- Carries a book trimmer's knife on two linear carriages and takes the push of its drive.
- Datum: cabinet corner for x and y, deck top for z.
- Carriages: tops at z −121, centres (310, 392) and (510, 392), turned 20°. Each has four M4 threads, 8 mm deep, on a 26 mm square.
- Knife: underside at z −101, rear edge at y 365, nine M6 threads at y 350, from x 272 to 544 every 34 mm. Its screws must come from below.
- Drive: the rod's eye rests at z −101 on (410, 422), held by an M10 × 35 screw through its 16 mm height.
- Push: 6 kN at 20° to y. Rod axis and cutting edge both lie at z −93.
- Travel is 54.3 mm, between bridge legs at x 239 and 601.
- Paper dust; 12 a year.

The neighbours set a 20 mm space between carriages and knife, so a flat plate fills it. Rod and edge lie at the same height, so the push hardly tips it.

I cut 310 × 105 mm from 6061-T6 tooling plate, which comes flat enough for carriages and knife without face milling. At full travel it has moved 19 mm sideways and still clears the bridge leg by 17 mm.

The M10 thread runs right through. The rod's screw reaches 19 mm into it, nearly two diameters, which suits aluminium.

Knife screws sit in 11 mm counterbores, 7 mm deep from below. Shared by nine, 6 kN is 667 N a screw. The carriage screws are sunk 5 mm from above, so that M4 × 20 screws reach 5 mm into the carriages. Drilling from both faces takes two set-ups.

The model, in build123d:

```python
"""Knife carrier."""

import functools
import math
from build123d import *

def grid(us, vs):
    return [(u, v) for u in us for v in vs]


def both(v, centre=0):
    return (centre - v, centre + v)


def swung(points, angle, centre=(0, 0)):
    """Points turned by angle and moved to centre."""
    c, s = math.cos(math.radians(angle)), math.sin(math.radians(angle))
    return [(centre[0] + p[0] * c - p[1] * s, centre[1] + p[0] * s + p[1] * c, *p[2:]) for p in points]


def oblong(us, vs, radius=0):
    return [(u, v, radius) for u, v in ((us[0], vs[0]), (us[1], vs[0]), (us[1], vs[1]), (us[0], vs[1]))]


CLEAR = {3: 3.4, 4: 4.5, 5: 5.5, 6: 6.6, 8: 9, 10: 11, 12: 13.5}
TRIM_BED_Z = -145
KNIFE_SLANT = 20
KNIFE_SCREWS, KNIFE_RAILS, KNIFE_EYE = grid(range(272, 545, 34), [350]), grid(both(100, 410), [392]), (410, 422)
GUIDE_H = 24
CARRIER_T = 20
BLOCK_SCREWS = grid(both(13), both(13))
KNIFE_Z = TRIM_BED_Z + GUIDE_H + CARRIER_T
CARRIER_OUTLINE = oblong((255, 565), (335, 440), 6)
KNIFE_SEAT = KNIFE_Z - 13
WAYS = {"x": (1, 0, 0), "y": (0, 1, 0), "z": (0, 0, 1)}
CUT = Mode.SUBTRACT
FAR = 600


def spot(axis, point, at):
    """The point whose coordinate on axis is at; the other two stand in the order x, y, z."""
    xyz = list(point[:2])
    xyz.insert("xyz".index(axis), at)
    return tuple(xyz)


def place(way, point, at, toward=None):
    """A place whose z axis looks along way ("+x", "-z", ...), with its x axis toward that direction."""
    axis = way[1]
    return Plane(spot(axis, point, at), x_dir=toward or WAYS["y" if axis == "x" else "x"], z_dir=Vector(WAYS[axis]) * int(way[0] + "1")).location


def facing(way, points, at):
    return [place(way, point, at) for point in points]


def rods(axis, points, d, span, mode=Mode.ADD):
    with Locations(*facing("+" + axis, points, sum(span) / 2)):
        Cylinder(d / 2, abs(span[1] - span[0]), mode=mode)


def holes(axis, points, d, span):
    rods(axis, points, d, span, CUT)


def outline(axis, at, points):
    """A sketch square to axis; a third number rounds that corner."""
    plane = {"x": Plane.YZ.offset(at), "y": Plane.XZ.offset(-at), "z": Plane.XY.offset(at)}[axis]
    with BuildSketch(plane) as sketch:
        Polygon(*[p[:2] for p in points], align=None)
        for u, v, *radius in points:
            if radius and radius[0]:
                fillet(sketch.vertices().sort_by_distance((u, v, 0))[0], radius[0])
    return sketch.sketch


def prism(axis, points, span, mode=Mode.ADD):
    extrude(outline(axis, min(span), points), amount=abs(span[1] - span[0]), dir=WAYS[axis], mode=mode)


ANY = both(FAR)


def slanted(points, centre):
    return swung(points, KNIFE_SLANT, centre)


CARRIER_SCREWS = [p for centre in KNIFE_RAILS for p in slanted(BLOCK_SCREWS, centre)]


@functools.cache
def make_knife_carrier():
    with BuildPart() as carrier:
        prism("z", CARRIER_OUTLINE, (KNIFE_Z - CARRIER_T, KNIFE_Z))
        holes("z", CARRIER_SCREWS, CLEAR[4], ANY)
        holes("z", CARRIER_SCREWS, 8, (KNIFE_Z - 5, KNIFE_Z))
        holes("z", KNIFE_SCREWS, CLEAR[6], ANY)
        holes("z", KNIFE_SCREWS, 11, (KNIFE_Z - CARRIER_T, KNIFE_SEAT))
        holes("z", [KNIFE_EYE], 10, ANY)
    return carrier.part


result = make_knife_carrier()
```
